- Datum: centre of the window, on the seat's plane under the flange; x lengthwise, depths downward.
- The part a screwdriver pushes to switch two mains poles, stroke 5.8 mm.
- Flange: face 2.3 mm above; window 12.8 x 7 mm, its ends are the stops. It must stay covered. Rails 8.7 mm apart reach 0.8 mm deep.
- Housing: hollow 25.8 x 15 mm. Cams at x = -8.6 peak 5.55 mm off the centreline, with flanks of 28 to 37 degrees, from 4.6 mm depth upward.
- A detent spring, 3 mm across and 9 mm long (2.6 N), lies crosswise and must press outward on both cams.
- Two contact bridges, 10.4 x 0.7 mm, on edge at y = ±2, tops 2.5 mm deep, rising 0.5 mm. On each, a spring 2 mm across stands 5.2 mm deep and needs 4.2 mm of height.
- A stop on the centreline, 6.35 mm deep, takes a 30 N push.
- 2 mm of insulation over live metal; V-0.

Prongs that flex and faces that slide suggest unfilled V-0 PA6, injection moulded, with the pockets cored from below.

The button is 7 x 6.7 mm and flush, with a 1.2 mm tool slot. Under it a plate 19.7 mm long laps the window by 0.55 mm at each end of the stroke. It is 8.4 mm wide, with 0.15 mm of play a side between the rails.

Two carriers hold the bridges in slots 10.7 x 1 mm. The slots end 2 mm below the plate's top for insulation. The spring bores go deeper, but end under the button, 2.1 mm below the tool slot. Beside the button only about 1 mm of plate covers the springs; that path is still to be checked. The boss round them reaches 6.1 mm deep, so it lands on the stop after 0.25 mm.

Two prongs, 0.9 mm thick and 3 mm deep, grow from a cross bar at the far end, about 17 mm from their noses. At that length they bend easily, so the steel spring sets the force. They are cranked inward to clear the cams' crests. A small fence keeps the spring in place.

CAD program (FreeCAD, mm):

```python
"""Slider. Origin: the middle of the plate's top."""

import FreeCAD as App
import Part
from FreeCAD import Vector
from math import radians, sqrt, tan

STROKE = 5.8
CORNER_R = 0.3
DRAFT, ROOT_R = 0.5, 0.25  # of moulded walls
PLAY = 0.15  # a side, in the slideway and the pockets
FLANGE_T = 2
ROOM_W = 15
SEAT_H = 0.3
BUTTON_L, BUTTON_W, BUTTON_EDGE_R, TOOL_SLOT = 7, 6.7, 0.2, 1.2
PLATE_LAP, PLATE_W, PLATE_T = 0.55, 8.4, 1  # lies on its seat all round the window in both positions
CARRIER_H, CARRIER_WALL = 5.1, 0.6
ROOF_T = 2  # reinforced insulation over live metal, to IEC 60335-1
BAR_T, BAR_W = 1.4, 12.8  # the cross bar that the prongs grow from
FENCE_T, FENCE_W = 0.6, 4.6  # keeps the detent spring against the carriers' ends
PRONG_T, PRONG_H, PRONG_GAP, PRONG_CRANK_X = 0.9, 3, 0.3, -2.4  # they swing in under the plate
NOSE_X, NOSE_R, NOSE_W = -8.6, 0.3, 2
CAM_LIFT = 1.8
BRIDGE_L = 10.4
BRIDGE_T = 0.7
BRIDGE_PITCH = 4
SPRING_D = 2
WINDOW_L, WINDOW_W = BUTTON_L + STROKE, BUTTON_W + 2 * PLAY
PLATE_L = WINDOW_L + STROKE + 2 * PLATE_LAP
PRONG_DEPTH = PLATE_T + PRONG_GAP
NOSE_Y = ROOM_W / 2 - PLAY  # a nose rests on the flank, clear of the wall, and holds the button against its stop
CREST_Y = NOSE_Y - CAM_LIFT
HEAD_Y = CREST_Y - PLAY - PRONG_T  # a prong's inner face, where the spring bears
POLES = {"front": -1, "rear": 1}


def outline(corners, radius, inset):
    """A wire along counterclockwise corners, moved inwards by the inset. Rounded corners keep their centres."""
    points, arcs = [], []
    for i, corner in enumerate(corners):
        before = (corner - corners[i - 1]).normalize()
        after = (corners[(i + 1) % len(corners)] - corner).normalize()
        n1, n2 = before.cross(Vector(0, 0, 1)), after.cross(Vector(0, 0, 1))
        mitre = (n1 + n2) * (1 / (1 + n1.dot(n2)))
        points.append(corner - mitre * inset)
        side = radius if before.cross(after).z > 0 else -radius  # negative in a hollow corner
        centre = corner - mitre * side
        arcs.append([centre + n * (side - inset) for n in (n1, (n1 + n2).normalize(), n2)])
    if radius == 0:
        return Part.makePolygon(points + points[:1])
    edges = []
    for arc, following in zip(arcs, arcs[1:] + arcs[:1]):
        edges.append(Part.Arc(*arc).toShape())
        edges.append(Part.LineSegment(arc[2], following[0]).toShape())
    return Part.Wire(edges)


def drafted(corners, height, draft=DRAFT, radius=0):
    """A solid that narrows from its corners over the height, up or down."""
    far = [corner + Vector(0, 0, height) for corner in corners]
    inset = abs(height) * tan(radians(draft))
    return Part.makeLoft([outline(corners, radius, 0), outline(far, radius, inset)], True, True)


def rectangle(length, width, centre):
    """The corners of a rectangle."""
    x, y = length / 2, width / 2
    return [centre + Vector(*corner) for corner in ((x, y, 0), (-x, y, 0), (-x, -y, 0), (x, -y, 0))]


def rounded_rectangles(length, width, radius, centres, height, draft=DRAFT):
    """Equal drafted rectangles with rounded corners, one at each centre."""
    return [drafted(rectangle(length, width, centre), height, draft, radius) for centre in centres]


def boss_outline(radius, z):
    """A slot along y, with its ends round the poles."""
    y = BRIDGE_PITCH / 2
    a, b, c, d = Vector(radius, -y, z), Vector(radius, y, z), Vector(-radius, y, z), Vector(-radius, -y, z)
    return Part.Wire([
        Part.LineSegment(a, b).toShape(),
        Part.Arc(b, Vector(0, y + radius, z), c).toShape(),
        Part.LineSegment(c, d).toShape(),
        Part.Arc(d, Vector(0, -y - radius, z), a).toShape(),
    ])


def prong_outline():
    """The bar with both prongs. They are cranked in to clear the cam's crest, and their noses have 45 degree sides."""
    root, side, neck = PLATE_L / 2 - BAR_T, BAR_W / 2, HEAD_Y + PRONG_T
    apex, crest = NOSE_Y + NOSE_R * (sqrt(2) - 1), NOSE_X + STROKE / 2
    rear = [(root + BAR_T, side), (PRONG_CRANK_X, side), (crest, neck),
            (NOSE_X + apex - neck, neck), (NOSE_X, apex), (NOSE_X - NOSE_W / 2, apex - NOSE_W / 2),
            (NOSE_X - NOSE_W / 2, HEAD_Y), (crest, HEAD_Y), (PRONG_CRANK_X, side - PRONG_T), (root, side - PRONG_T)]
    front = [(x, -y) for x, y in reversed(rear)]
    return [Vector(x, y, -PRONG_DEPTH) for x, y in rear + front]


underside, bottom = -PLATE_T, -PLATE_T - CARRIER_H
margin, poles = PLAY + CARRIER_WALL, [Vector(0, j * BRIDGE_PITCH / 2, bottom) for j in POLES.values()]
carrier_inset = CARRIER_H * tan(radians(DRAFT))

# plate
plate = drafted(rectangle(PLATE_L, PLATE_W, Vector(0, 0, underside)), PLATE_T)

# two carriers, and across them the boss for the contact springs
carriers = rounded_rectangles(
    BRIDGE_L + 2 * margin, BRIDGE_T + 2 * margin, margin, poles, CARRIER_H, -DRAFT
)
boss_r = SPRING_D / 2 + margin
boss = Part.makeLoft(
    [boss_outline(boss_r, bottom), boss_outline(boss_r + carrier_inset, underside)], True, True
)

# the fence, and two ribs that brace the bar
fence = drafted(
    rectangle(FENCE_T, FENCE_W, Vector((FENCE_T - PLATE_L) / 2, 0, underside)), -PRONG_GAP - PRONG_H
)
rib_l = (PLATE_L - BAR_T) / 2
ribs = [
    drafted(rectangle(rib_l, PLATE_T, Vector(rib_l / 2, pole.y, underside)), -PRONG_GAP - PRONG_H)
    for pole in poles
]

# the bar's root
bar_root = Part.makeBox(BAR_T, PLATE_W, PRONG_GAP, Vector(PLATE_L / 2 - BAR_T, -PLATE_W / 2, -PRONG_DEPTH))

# bar and prongs
prongs = drafted(prong_outline(), -PRONG_H, radius=NOSE_R)

slider = plate.fuse(carriers + [boss, fence] + ribs + [bar_root, prongs]).removeSplitter()

# roots on the plate's underside, without the plate's own rim
rim_x, rim_y = PLATE_L / 2 - PLAY, PLATE_W / 2 - PLAY
roots = []
for edge in slider.Edges:
    middle = edge.CenterOfMass
    if abs(middle.x) < rim_x and abs(middle.y) < rim_y and abs(middle.z - underside) < 0.01:
        roots.append(edge)
slider = slider.makeFillet(ROOT_R, roots)

# slots for the bridges
bridge_slots = rounded_rectangles(
    BRIDGE_L + 2 * PLAY, BRIDGE_T + 2 * PLAY, PLAY, poles, CARRIER_H + PLATE_T - ROOF_T
)
# bores for the springs, which end under the button
bore_r = SPRING_D / 2 + PLAY
bores = [Part.makeCone(bore_r, bore_r - carrier_inset, CARRIER_H, pole) for pole in poles]
for pocket in bridge_slots + bores:
    slider = slider.cut(pocket)

# button, flush with the flange
top = SEAT_H + FLANGE_T
button = drafted(rectangle(BUTTON_L, BUTTON_W, Vector(0, 0, 0)), top, radius=CORNER_R)
button = button.makeFillet(BUTTON_EDGE_R, [e for e in button.Edges if e.CenterOfMass.z > top - 0.01])
slider = slider.fuse(button)

# screwdriver slot
tool_slot = drafted(rectangle(TOOL_SLOT, WINDOW_W, Vector(0, 0, top)), -TOOL_SLOT)
tool_slot = tool_slot.makeFillet(
    ROOT_R,
    [e for e in tool_slot.Edges
     if e.CenterOfMass.z < top - TOOL_SLOT + 0.01 and abs(e.CenterOfMass.x) > TOOL_SLOT / 4],
)
slider = slider.cut(tool_slot)

result = slider
Part.show(result)
```
